Inside a robot's forearm, a gear at the rear must turn a reducer at the front. Another shaft, 35 mm thick, runs through the middle of this one at a different speed.

Positions are from the rear end.

- Rear gear: 48 mm bore from 0 to 53 mm, keyway for a 6 × 4 mm key centred at 24 mm.
- Reducer input: 48 mm bore from 718 to 754 mm, the same key centred at 736 mm. It slides on at assembly.
- Lip seals with a 50 mm bore run on this shaft at 55 to 63 and 701 to 709 mm. It enters them from behind.
- At each end a lip seal, 35 × 42 × 4 mm, closes the gap to the inner shaft.
- The tightest wall around it is 60 mm across.
- Torque 47 N m peak, reversing; 1,625 rpm.
- 3,000 a year.

The inner shaft makes this a tube. The 50 mm seals fix its outside, and a 40 mm bore leaves 2.5 mm all round the inner shaft. It is turned from drawn 42CrMo4 tube that comes tempered. Loads are too low to need hardening afterwards, which would bend a part 752 mm long; wear under the seal lips is to be tested.

Both ends step down to 48 mm. The rear seat is 0.03 mm over size to grip the gear, which stops against the step at 53 mm. The gear's bore is chamfered 0.5 mm, to 49 mm across; with the same chamfer on the step's corner, the two would meet only edge to edge. So that corner stays square, with at most 0.1 mm taken off as a burr, which gives a ring of contact 0.4 mm wide. The front seat is 0.03 mm under, so the reducer slides on. Both 50 mm seals pass over that end. Their free lips are some 1 to 2 mm smaller than the shaft, so they may brush the 48 mm seat and must climb the step at 716 mm, where a square face with only a 0.5 mm chamfer can cut them. So that step is a polished ramp 3 mm long, from 48 mm across at 716 mm to 50 mm at 713 mm, which is 4 mm short of the front seal's place. The key seat is taped over while the seals pass. Pockets of 42 mm, 5 mm deep, take the end seals.

Key seats are milled 2.5 mm deep and leave 1.5 mm of wall. Even there 47 N m gives only about 10 MPa of shear. Between the keys the tube twists less than 0.1°.

CAD program (CadQuery, mm):

```python
"""J4 drive shaft, along z. Its rear end, the brief's 0, lies at z = 214. J5 and J6 are the shafts inside it."""

import cadquery as cq

LEAD_IN = 0.5
SLIP = 0.03
WHEEL_TIGHT = 0.03  # press fit of a wheel on its shaft
SHAFT_KEY, SHAFT_KEY_DEPTH = (6, 4, 16), 2.5  # DIN 6885-3
SHAFT_KEYS = ((24, 238), (24, 950))  # seat radius, middle

start, end = 214, 966
rear = (48 + WHEEL_TIGHT) / 2
front = (48 - SLIP) / 2

# Corners (radius, z)
outer = [
    (rear - LEAD_IN, start),
    (rear, start + LEAD_IN),
    # the rear step's corner stays square for the gear to stop against, deburred by 0.1 at most
    (rear, 267),
    (25, 267),
    # the polished ramp that leads the seals' lips up to 50
    (25, 927),
    (front, 930),
    (front, end - LEAD_IN),
    (front - LEAD_IN, end),
]
inner = [
    (21 + LEAD_IN, start),
    (21, start + LEAD_IN),
    (21, 219),
    (20 + LEAD_IN, 219),
    (20, 219 + LEAD_IN),
    (20, 961 - LEAD_IN),
    (20 + LEAD_IN, 961),
    (21, 961),
    (21, end - LEAD_IN),
    (21 + LEAD_IN, end),
]

shaft = cq.Workplane("XZ").polyline(outer + inner[::-1]).close().revolve(360, (0, 0), (0, 1))

# Round-ended key seats, on the +x side of the shaft
width, height, length = SHAFT_KEY
for radius, middle in SHAFT_KEYS:
    seat = (
        cq.Workplane("YZ", origin=(radius - SHAFT_KEY_DEPTH, 0, middle))
        .slot2D(length, width, 90)
        .extrude(height)
    )
    shaft = shaft.cut(seat)

result = shaft
```
